This is the pivot between a crank and two link plates in a hand-worked switch drive.
- The crank is 3 mm thick, with a 1.5 mm plate on each side. With running play, the plates' outer faces are 6.4 mm apart.
- All three holes are 6.2 mm.
- Load: up to 1 kN from the crank, shared by the two plates, in either direction.
- The parts swing on it for 2,000 operations and must not be pinched.
- It goes in from one side, and must come out again with hand tools when a link is changed.
- 20,000 a year, indoors.

A headed pin with a clip at the far end goes in from one side and comes out with a screwdriver. Heading gives the shape with almost no waste, in soft C10C wire, and the clip's groove is then rolled. Zinc plating follows.

The shank is 6 mm, for 0.2 mm of play. Strength is no issue: two shear faces of 28 mm² carry 1 kN at 18 MPa. Pressure on the crank's hole is 1000 / (6 x 3) = 56 MPa, fine for slow swinging.

The head is 9 mm across and 1.5 high. The groove starts 6.6 mm below it, 0.2 mm more than the plates need, so the clip never pinches them. It is 5 mm in diameter and 0.75 wide, for a standard E-clip. The pin runs on to 10 mm, with a chamfer that finds the holes.

The part in build123d (millimetres):

```python
"""Link pin."""

from build123d import *

PIN_D, PIN_L, PIN_HEAD_D, PIN_HEAD_H = 6, 10, 9, 1.5
PIN_GROOVE_D, PIN_GROOVE_W, PIN_GRIP = 5, 0.75, 6.6  # E-clip DIN 6799 5
UP = (Align.CENTER, Align.CENTER, Align.MIN)
DOWN = (Align.CENTER, Align.CENTER, Align.MAX)

with BuildPart() as pin:
    Cylinder(PIN_D / 2, PIN_L, align=DOWN)
    chamfer(pin.edges().sort_by(Axis.Z)[0], 0.8)
    Cylinder(PIN_HEAD_D / 2, PIN_HEAD_H, align=UP)
    chamfer(pin.edges().sort_by(Axis.Z)[-1], 0.5)
    with Locations((0, 0, -PIN_GRIP)):
        Cylinder(PIN_D / 2, PIN_GROOVE_W, align=DOWN, mode=Mode.SUBTRACT)
        Cylinder(PIN_GROOVE_D / 2, PIN_GROOVE_W, align=DOWN)

result = pin.part
```
